- Stiffen the two sides of a 6061 table against twist. The windowed table floats on air in a precision stage.
- Datum: window centre, table underside. The sides match after a half turn.
- Each side has pockets from x = 285 to 390 mm, mostly 41 mm deep under a 5 mm skin, between 5 mm rims. Corner pockets, from x = 229, follow beyond y = ±328.
- Table edges: window x = 280, y = ±313; outside x = 395, with 45° corners from y = ±392. Side plates stand below from y = ±436.
- Cable saddles, 10 x 16 mm, stay at (224, ±322) and (386, ±322), on this side only.
- A 6 mm cable arrives below at y = 392. From about x = 260 it must run above the part, leaving past y = 436.
- Frame parts pass 4 mm under the table.
- Load: 98 N at x = 312, 180 mm from the middle.
- 20 ± 1 °C, clean room; 40 a year.

A pocketed side is an open channel, which twists easily. The load stands 25.5 mm off its middle line and twists it with 98 x 0.0255 = 2.5 N·m. Closing the channel with a bonded sheet makes it a box.

- **Gain:** the open section has about 197 x 5³ / 3 = 8,200 mm⁴ of twisting stiffness. The box encloses 110 x 44.5 = 4,895 mm², which gives 4 x 4,895² / 95 = 1.0 million mm⁴.
- **2 mm thick:** this leaves nearly 2 mm over the frame parts that pass below.
- **6061, like the table:** both grow alike, so warming doesn't bow the joint.
- **C-shaped outline:** it stays 1 mm inside the window and the outer edge, which leaves about 4 mm of each rim to bond on. Its feet reach in to x = 217 and cover the corner pockets up to 1 mm short of the side plates.
- **Openings:** four notches clear the saddles. A 52 x 20 mm slot lets the cable climb through, and the sheet then carries it.

It is a flat outline, so it is cut by laser. One shape serves both sides, turned round.

The model, in FreeCAD:

```python
"""Table sole. The origin is the window's centre, at the sheet's lower face; the table's underside is at z = 2."""

import FreeCAD as App
import Part
from FreeCAD import Vector


def pm(*sizes):
    """The sizes to both sides of the middle."""
    return sorted({side * size for size in sizes for side in (-1, 1)})


WINDOW_X = 280
WINDOW_Y = 313
BEAM_OUT = 436
BEARING_W = 69
TABLE_X = 395
TABLE_Y = BEAM_OUT + BEARING_W
TABLE_CUT = 113
SOLE_T, SOLE_IN, SOLE_MARGIN = 2, 217, 1  # a bonded sheet closes the pockets on each side of the window into a box
MOTOR_LANE_Y = 322
UNDER_TIE_X, EDGE_TIE_X = 224, TABLE_X - 9  # the leads are tied here, over and under the table, and go round its edge in a half circle
READER_LANE_Y = 392
SOLE_SLOT_X, SOLE_SLOT_L, SOLE_SLOT_W = 260, 52, 20  # the 6 mm cable climbs through this slot and then lies on the sheet
MOUNT_W = 16

inner, outer, near, far = WINDOW_X + SOLE_MARGIN, TABLE_X - SOLE_MARGIN, WINDOW_Y + SOLE_MARGIN, BEAM_OUT - SOLE_MARGIN
slant = TABLE_Y - TABLE_CUT - SOLE_MARGIN
half = [(outer, slant), (outer + slant - far, far), (SOLE_IN, far), (SOLE_IN, near), (inner, near)]
points = [Vector(x, y, 0) for x, y in half + [(x, -y) for x, y in half[::-1]]]
sole = Part.Face(Part.makePolygon(points + points[:1])).extrude(Vector(0, 0, SOLE_T))

size = MOUNT_W + 3
for x in (UNDER_TIE_X, EDGE_TIE_X):  # round the tie mounts
    for y in pm(MOTOR_LANE_Y):
        sole = sole.cut(Part.makeBox(size, size, SOLE_T, Vector(x - size / 2, y - size / 2, 0)))
sole = sole.removeSplitter()
sole = sole.makeFillet(3, [e for e in sole.Edges if e.BoundBox.ZLength > SOLE_T / 2])

r = SOLE_SLOT_W / 2
left, right = SOLE_SLOT_X - SOLE_SLOT_L / 2, SOLE_SLOT_X + SOLE_SLOT_L / 2
low, high = READER_LANE_Y - r, READER_LANE_Y + r
a, b = Vector(left + r, low, 0), Vector(right - r, low, 0)
c, d = Vector(right - r, high, 0), Vector(left + r, high, 0)
slot = Part.Wire([
    Part.LineSegment(a, b).toShape(),
    Part.Arc(b, Vector(right, READER_LANE_Y, 0), c).toShape(),
    Part.LineSegment(c, d).toShape(),
    Part.Arc(d, Vector(left, READER_LANE_Y, 0), a).toShape(),
])
sole = sole.cut(Part.Face(slot).extrude(Vector(0, 0, SOLE_T)))

result = sole
Part.show(result)
```
